Two matched angular-contact bearings, 100 × 125 × 13 mm, carry a robot's forearm. They sit in one 125.01 mm bore of an aluminium housing, with 54 mm between their facing sides. This part holds their outer rings apart.

The outer rings reach inward to 112 mm diameter. A steel spacer between the inner rings, 108 mm outside and also 54 mm long, turns inside yours. The bearings have their preload only if both spacers are equally long, from 0 to 45 °C and with the gearbox up to 40 K warmer than at assembly. The outer rings are clamped with up to 50 kN. Grease surrounds everything. We build 300 arms a year, with one in each.

Equal length, cold and warm, decides the material. An aluminium spacer would grow 54 × 11 × 10⁻⁶ × 40 = 0.024 mm more than the steel one inside it and change the preload. This one is therefore C45 steel too.

It is turned from tube. Its faces are then ground in one setting with the inner spacer, and the two stay a pair; that makes the lengths equal without holding either to a tight absolute size.

The outside is 124.9 mm, which slides into the bore by hand. The 118 mm bore keeps the ring on the outer races and 5 mm clear of the turning spacer. With 0.5 mm chamfers, the end faces have 935 mm², so 50 kN gives 53 MPa, which steel bears easily.

CAD program (FreeCAD, mm):

```python
"""J4 spacer."""

import FreeCAD as App
import Part
from FreeCAD import Vector

LEAD_IN = 0.5


def ring(bore, outside, width, chamfer=0.3):
    body = Part.makeCylinder(outside / 2, width).cut(Part.makeCylinder(bore / 2, width))
    rims = [e for e in body.Edges if isinstance(e.Curve, Part.Circle)]
    return body.makeChamfer(chamfer, rims)


J4_REAR_BEARING = 212
J4_FRONT_BEARING = 279
J4_SPACER = ring(118, 124.9, J4_FRONT_BEARING - J4_REAR_BEARING - 13, LEAD_IN)

result = J4_SPACER
Part.show(result)
```
